- Ties the top edges of two upright plates on a carriage and carries a hose mast.
- Datum: right-hand end of both plates, back face of the rear one. Rear plate: 0 to 12 mm forward. Front plate: 54 to 64. Their tops are level and can be tapped.
- Mast: 30 mm square, axis 5 mm left, 122 forward. It is screwed from below.
- A switch flag sits over the rear plate, 105 to 148 mm left. Two of the M5 screws into that plate hold it too, 10 mm in from its ends.
- An air cylinder, 47 mm square, rises through this level at 109 left, 94 forward, with tubes on its right.
- At the end of overrun a column stands 7 mm to the right of the datum, as far as 92 mm forward.
- Load: 50 N down, 240 mm behind the mast.
- 12 a year.

The obstacles draw the outline. Over the rear plate I need a strip long enough for the flag, 152 mm. On the right the plate runs forward across the front plate to the mast, and everything between is left open for the cylinder and its tubes.

The column limits the right side. Up to 100 mm forward the edge stays flush with the two plates. Only beyond that, 8 mm past the column's side, does it widen by 15 mm to seat the whole mast.

Three M5 screws go into the rear plate and two into the front one, through 6 mm holes that take up the tolerance between them. Behind the mast the plate is 40 mm wide. There 50 N at up to 218 mm gives 11 N m, and in 8 mm steel that is 26 MPa. A flat shape with no threads is a plain laser job, then zinc.

The model, in build123d:

```python
"""Top plate. Ties carriage plate (rear) and head plate (front) and carries the mast; it widens only beyond the column's side.

x points right, y forward, z up from the tops of the two plates. The brief's datum lies at x = 90, y = -322."""

from typing import NamedTuple
from build123d import *

Z = Vector(0, 0, 1)
HANGING = (Align.CENTER, Align.CENTER, Align.MAX)
PITCH = {3: 0.5, 4: 0.7, 5: 0.8, 6: 1, 8: 1.25, 10: 1.5, 12: 1.75}
CORE = {3: 2.5, 4: 3.3, 5: 4.2, 6: 5, 8: 6.8, 10: 8.5, 12: 10.2}
CLEARANCE = {3: 3.4, 4: 4.5, 5: 5.5, 6: 6.6, 8: 9, 10: 11, 12: 14}
COUNTERBORE = {3: 6.5, 4: 8, 5: 10, 6: 11, 8: 15}
HEADS = {  # diameter, height, key
    "Cap": {3: (5.5, 3, 2.5), 4: (7, 4, 3), 5: (8.5, 5, 4), 6: (10, 6, 5), 8: (13, 8, 6)},
    "Button": {4: (7.6, 2.2, 2.5), 5: (9.5, 2.75, 3), 6: (10.5, 3.3, 4), 8: (14, 4.4, 5)},
    "Countersunk": {d: (2.24 * d, 0.62 * d, key) for d, key in ((4, 2.5), (5, 3), (6, 4), (8, 5))},
}
CELL = 40


class Guide(NamedTuple):
    """A profile rail and its square ball block (ISO 12090-1)."""

    rail_w: float
    rail_h: float
    seat: float  # rail under a screw's head
    screw: int
    block_w: float
    block_l: float
    height: float
    gap: float
    across: float
    along: float


GUIDE_15 = Guide(15, 15, 9.7, 4, 34, 61.4, 28, 4.3, 26, 26)
COLUMN_Y = -425
COLUMN_W = 390
SWITCH_TRIP = 3
SWITCH_SPOT = 17
CROSS = (-890, 110)
MAIN_Y, MAIN_Z = -370, 1055  # centre of the arm's beam, 40 x 120, behind the rear plate
MAIN_TOP = MAIN_Z + 1.5 * CELL
MAIN_FACE = MAIN_Y + CELL / 2
ARM_SWITCH_XS = (-968, 115)
CARRIAGE_X = -10
CARRIAGE_L = 200
CARRIAGE_T = 12
CARRIAGE_Y = MAIN_FACE + GUIDE_15.height
CARRIAGE_TOP = MAIN_TOP + 2
FLAG_LEFT = ARM_SWITCH_XS[0] + SWITCH_SPOT - CROSS[0] + SWITCH_TRIP
FLAG_RIGHT = ARM_SWITCH_XS[1] - SWITCH_SPOT - CROSS[1] - SWITCH_TRIP
SPACER_L = 42
HEAD_T = 10
HEAD_Y = CARRIAGE_Y + CARRIAGE_T + SPACER_L
HEAD_FACE = HEAD_Y + HEAD_T
TOP_T = 8
MAST, MAST_X, MAST_Y = 30, 85, -200


class Holes(NamedTuple):
    """Like holes, entered at `points` along `along`.
    kind: cut (by laser), drill, ream, spot (flat-bottomed; size is the diameter); tap, blind (tapped), sink, cbore (size is the screw's)."""

    kind: str
    size: float
    points: list
    along: Vector
    depth: float
    step: float = 0  # depth of a counterbore
    pitch: float = 0  # of a fine thread


def grid(xs, ys, zs):
    each = lambda v: v if isinstance(v, (list, tuple)) else [v]
    return [Vector(x, y, z) for x in each(xs) for y in each(ys) for z in each(zs)]


def about(middle, *halves):
    """Both sides of the middle, for each half spacing in turn."""
    spots = [middle]
    for half in halves:
        spots = [s + way * half for s in spots for way in (-1, 1)]
    return spots


def shift(points, by):
    return [p + by for p in points]


def aim(point, way):
    """A place whose z points along `way`."""
    return Plane(origin=point, z_dir=way).location


def on(plane, *tables):
    """Holes given in the product's coordinates, as the piece that lies on `plane` has them."""
    local = plane.to_local_coords
    return [h._replace(points=[local(p) for p in h.points], along=local(plane.origin + h.along)) for h in tables]


def blind_depth(size, thread):
    return round(thread + 4 * PITCH[size])


def bore(tables):
    """Cuts the holes in the part that is being built."""
    for h in tables:
        with Locations(*[aim(p, -h.along) for p in h.points]):
            Cylinder((CLEARANCE[h.size] if h.kind in ("sink", "cbore") else h.size) / 2, h.depth, align=HANGING, mode=Mode.SUBTRACT)
            if h.kind == "sink":
                head = HEADS["Countersunk"][h.size][0] / 2
                Cone(0, head, head, align=HANGING, mode=Mode.SUBTRACT)
            if h.kind == "cbore":
                Cylinder(COUNTERBORE[h.size] / 2, h.step, align=HANGING, mode=Mode.SUBTRACT)
            if h.kind == "blind":
                Cylinder(CORE[h.size] / 2, blind_depth(h.size, h.depth), align=HANGING, mode=Mode.SUBTRACT)


CARRIAGE_FACE = CARRIAGE_Y + CARRIAGE_T
TOP_SCREWS = [grid((FLAG_LEFT + 10, FLAG_RIGHT - 10, 15), CARRIAGE_Y + CARRIAGE_T / 2, CARRIAGE_TOP), grid((42, 78), HEAD_Y + HEAD_T / 2, CARRIAGE_TOP)]
MAST_FOOT = grid(MAST_X, about(MAST_Y, 8), CARRIAGE_TOP + TOP_T)


def outline(points, radius=0):
    with BuildSketch() as shape:
        with BuildLine():
            Polyline(*points, close=True)
        make_face()
        if radius:
            fillet(shape.vertices(), radius)
    return shape.sketch


def plate(shape, thickness, holes=()):
    with BuildPart() as piece:
        extrude(shape, thickness, dir=Z)
        bore(holes)
    return piece.part


TOP_AT = Plane((0, 0, CARRIAGE_TOP))
TOP_HOLES = on(TOP_AT, Holes("cut", 6, shift(TOP_SCREWS[0] + TOP_SCREWS[1], Z * TOP_T), -Z, TOP_T), Holes("cut", CLEARANCE[6], MAST_FOOT, -Z, TOP_T))

left, right, mast_right, waist_x, neck_x = FLAG_LEFT - 4, CARRIAGE_X + CARRIAGE_L / 2, MAST_X + MAST / 2 + 5, 30, 50
root_y, waist_y, neck_y, side_y, tip_y = CARRIAGE_Y - 4, CARRIAGE_FACE + 8, HEAD_FACE + 8, COLUMN_Y + COLUMN_W / 2 + 8, MAST_Y + MAST / 2 + 5
corners = [(left, root_y), (right, root_y), (right, side_y), (mast_right, side_y), (mast_right, tip_y), (neck_x, tip_y), (neck_x, neck_y), (waist_x, neck_y), (waist_x, waist_y), (left, waist_y)]

result = plate(outline(corners, 4), TOP_T, TOP_HOLES)
```
